A circuit board that drives small motors sits on top of a machine's bridge, an 80 mm wide steel tube, in a room full of lint, and it needs a cover that a technician can take off. Measured from the cover's middle, the board is 104 × 56 mm, centred 10 mm to the left, with its top 7.6 mm above the tube. Its leads come up through a 25 mm hole, 50 mm to the right, and arch to 29 mm above the tube. Two standoffs, 30 mm high with M3 threads, stand 68 mm to either side. There are 200 to make each year.

Lint settles from above, so the cover must be a closed box without vents, open only at the bottom. I cut it from 1.2 mm DC01 sheet, bend up four sides, weld the corners shut and paint it.

It measures 150 × 64 mm. Inside, that leaves 2.8 mm on each side of the board and encloses standoffs and lead hole, while the outside stays 8 mm in from each edge of the tube. The roof rests on the 30 mm standoffs, 1 mm above the highest lead.

The sides are 0.3 mm too short to touch the tube. So the two M3 screws pull the roof down on its standoffs, and the rim doesn't rub through the tube's paint. Nothing loads the four corners, but bending alone would leave them open: each would have a notch 1.7 mm wide that reaches 3.6 mm down from the roof's top, and below it a 0.3 mm slit down to the rim. Lint would fall in through the notches, so all four corners are TIG-welded shut over their full height and ground to the bends' outside radius of 2.4 mm before the cover is painted.

The model, in CadQuery:

```python
"""Board cover, drawn upside down: the roof's outside lies on z = 0, and z runs down toward the tube."""

import cadquery as cq

CLEAR = {3: 3.4, 4: 4.5, 5: 5.5, 6: 6.6, 8: 9, 10: 11}  # ISO 273 clearance holes
SHEET = 1.2
HATCH = (150, 64, 31.2)
HATCH_SCREWS = (-68, 68)

cover = (
    cq.Workplane("XY")
    .box(HATCH[0], HATCH[1], HATCH[2] - 0.3, centered=(True, True, False))
    .edges("|Z or <Z")
    .fillet(2 * SHEET)
    .faces(">Z")
    .shell(-SHEET)
    .faces("<Z")
    .workplane(origin=(0, 0, 0))
    .pushPoints([(x, 0) for x in HATCH_SCREWS])
    .hole(CLEAR[3])
)

result = cover
```
